The front of a walking robot's pelvis needs a cover that keeps fingers off two hip drives and their leads, indoors, with no load but knocks; 200 are made a year. Measured from the hip axis, forward and up, the drives form a drum of 94 mm diameter on that axis across the whole width, and the cover can be fixed only to the front face of a metal bridge, 30 mm forward and 49 to 74 mm up. A bar crosses from side to side 48 to 55.6 mm below the axis and reaches 13.5 mm forward, the trunk turns just above 75 mm, the legs' mountings begin 52.5 mm to each side of the middle, and a matching rear cover meets this one below the axis.

A cover this small hardly repays a mould at two hundred a year, and it carries nothing, so it is printed in PA12 and painted silver.

It is a tub with a 2.5 mm wall, 88 mm wide, which leaves 8.5 mm to the legs' mountings on each side. Its front stands 58 mm forward, so there are 8.5 mm between wall and drum for the leads. The lower front corner has a radius of 54 mm.

The sides are cut out round the drum with 1 mm of gap, and round the crossing bar and the bridge. The top edge stops at 73.5 mm, below the turning trunk, and the rear edge leaves half of a 0.4 mm seam.

The bridge lies 28 mm behind the front. Two posts of 11 mm diameter reach back to it, and short M3 screws sit deep inside them on 3 mm of material.

The part in build123d (millimetres):

```python
"""Pelvis front cover."""

import math
from collections import namedtuple
from build123d import *

X = Vector(1, 0, 0)
Y = Vector(0, 1, 0)
FAR = 400
WAIST_Z = 74
CAP, BUTTON, SUNK, TAPPING = "ISO4762", "ISO7380", "ISO10642", "TAPPING"
CLEAR_D = {2: 2.4, 2.5: 2.9, 2.9: 3.4, 3: 3.4, 4: 4.5, 5: 5.5}
SINK_D = {2: 4.4, 2.9: 6.4, 3: 6.2, 4: 7.6, 5: 10}
HEADS = {CAP: {2: (3.8, 2), 2.5: (4.5, 2.5), 3: (5.5, 3), 4: (7, 4), 5: (8.5, 5)},
         BUTTON: {3: (5.7, 1.65), 4: (7.6, 2.2), 5: (9.5, 2.75)},
         SUNK: {3: (6.72, 1.86), 4: (8.96, 2.48), 5: (11.2, 3.1)}, TAPPING: {2.9: (5.5, 2.4)}}
Bearing = namedtuple("Bearing", "bore od width split")
Hub = namedtuple("Hub", "at pcd m")  # the steel hub of the reducer's output carrier, inside the output bearing
Pins = namedtuple("Pins", "d pcd proud")  # the hub's two hardened pins, which go through the output flange into the next link
Kit = namedtuple("Kit", "bell stator seat stack end hub")
Frame = namedtuple("Frame", "name d bore kit bearing bearing_at hub pilot shoulder mount_pcd mount_m flange out_pcd out_m pins")
LARGE = Frame("L", 94, 85, Kit(84, 78, 60, 13, 51, 24), Bearing(50, 66, 8, 57.9), 4, Hub(10, 38, 5), 72, 8, 84, 4, 56, 30, 5, Pins(5, 36, 4.5))
COVER_WALL = 2.5
BRIDGE_X = 30
BRIDGE_TAIL = -47
KEEL_Z = -52
PELVIS_COVER, PELVIS_COVER_HALF = ((58, 90, 0), (-62, 90, 0), (-62, -61, 54), (58, -61, 54)), 44
SEAM_GAP = 0.4


def outline(*corners):
    """A sketch through corners (u, v) or (u, v, radius)."""
    points, radii = [Vector(c[0], c[1]) for c in corners], [c[2] if len(c) > 2 else 0 for c in corners]
    turns = []
    for i, (p, r) in enumerate(zip(points, radii)):
        a, b = (points[i - 1] - p).normalized(), (points[(i + 1) % len(points)] - p).normalized()
        half = math.radians(a.get_angle(b)) / 2
        back = r / math.tan(half)
        turns.append((p + a * back, p + (a + b).normalized() * (r / math.sin(half) - r) if r else None, p + b * back))
    return joined(turns)


def joined(turns):
    with BuildSketch() as sketch:
        with BuildLine():
            for (start, middle, end), following in zip(turns, turns[1:] + turns[:1]):
                if middle is not None:
                    ThreePointArc(start, middle, end)
                if (following[0] - end).length > 1e-6:
                    Line(end, following[0])
        make_face()
    return sketch.sketch


def panel(u0, u1, v0, v1, r=0):
    return outline((u0, v0, r), (u1, v0, r), (u1, v1, r), (u0, v1, r))


def disc(r, u=0, v=0):
    with BuildSketch() as sketch:
        with Locations((u, v)):
            Circle(r)
    return sketch.sketch


def grown(sketch, by):
    with BuildSketch() as result:
        add(sketch)
        offset(amount=by)
    return result.sketch


def across(sketch, y0, y1, mode=Mode.ADD):
    """Extrudes a sketch in (x, z) from y0 to y1."""
    extrude(Plane.XZ.offset(-min(y0, y1)) * sketch, amount=abs(y1 - y0), dir=Y, mode=mode)


def posts(seats, d, start, end, mode=Mode.ADD):
    """A cylinder at each seat (point, way), from start to end along the way."""
    with Locations(*[Plane(Vector(at) + way * (start + end) / 2, z_dir=way) for at, way in seats]):
        Cylinder(d / 2, abs(end - start), mode=mode)


def bores(seats, d, start, end):
    posts(seats, d, start, end, Mode.SUBTRACT)


def cones(seats, d0, d1, start, end, mode=Mode.SUBTRACT):
    with Locations(*[Plane(Vector(at) + way * (start + end) / 2, z_dir=way) for at, way in seats]):
        Cone(d0 / 2, d1 / 2, end - start, mode=mode)


def rim(builder, axis, at):
    """The outer edges of the flat faces that lie square to an axis at that coordinate."""
    faces = builder.faces().filter_by(axis).filter_by_position(axis, at - 0.01, at + 0.01)
    return [edge for face in faces for edge in face.outer_wire().edges()]


def turn(place, way):
    return (Location(place) * Pos(way)).position - Location(place).position


class Bolts(namedtuple("Bolts", "kind d length grip seats")):
    """A set of like screws. Each seat is the point under the head and the way that the head faces."""

    def at(self, plane):
        return self._replace(seats=[(plane.from_local_coords(p), turn(plane, way)) for p, way in self.seats])

    def other_side(self):
        return self._replace(seats=[(flip(p), flip(way)) for p, way in self.seats])

    def both_sides(self):
        return self._replace(seats=self.seats + self.other_side().seats)


def flip(v, side=-1):
    v = Vector(v)
    return Vector(v.X, side * v.Y, v.Z)


def bolts(kind, d, length, grip, way, points):
    return Bolts(kind, d, length, grip, [(Vector(p), way) for p in points])


def clearance(screws, sink=0, beyond=0):
    """Through holes, with a countersink or a counterbore that high."""
    hole = CLEAR_D[screws.d]
    bores(screws.seats, hole, -screws.grip - beyond, 0)
    if screws.kind == SUNK:
        head = HEADS[SUNK][screws.d][0]
        cones(screws.seats, hole, head + 1, (hole - head) / 2, 0.5)
    elif sink:
        bores(screws.seats, SINK_D[screws.d], 0, sink)


PELVIS_FRONT_BOLTS = bolts(CAP, 3, 8, 3, X, [(BRIDGE_X + 3, y, 64) for y in (-30, 30)])


def cover_posts(screws, outer):
    """Posts from the skin in to the frame, with the screws sunk deep in them."""
    with BuildPart() as bosses:
        posts(screws.seats, 11, -screws.grip, 60)
        add(outer, mode=Mode.INTERSECT)
    return bosses.part


side = 1
screws = PELVIS_FRONT_BOLTS

with BuildPart() as outer:
    across(outline(*PELVIS_COVER), -PELVIS_COVER_HALF, PELVIS_COVER_HALF)
    fillet([e for k in (1, -1) for e in rim(outer, Axis.Y, k * PELVIS_COVER_HALF)], 7)
with BuildPart() as room:
    half = PELVIS_COVER_HALF - COVER_WALL
    across(grown(outline(*PELVIS_COVER), -COVER_WALL), -half, half)
    fillet([e for k in (1, -1) for e in rim(room, Axis.Y, k * half)], 7 - COVER_WALL)
bosses = cover_posts(screws, outer.part)
with BuildPart() as cover:
    add(outer.part)
    add(room.part, mode=Mode.SUBTRACT)
    for opening in (disc(LARGE.d / 2 + 1), panel(BRIDGE_TAIL - 3, BRIDGE_X + 0.5, 20, FAR), panel(-14.5, 14.5, KEEL_Z - 4.2, 0)):
        across(opening, -FAR, FAR, Mode.SUBTRACT)
    add(bosses)
    across(panel(side * SEAM_GAP / 2, side * FAR, -FAR, WAIST_Z - 0.5), -FAR, FAR, Mode.INTERSECT)
    clearance(screws, 60)

result = cover.part
```
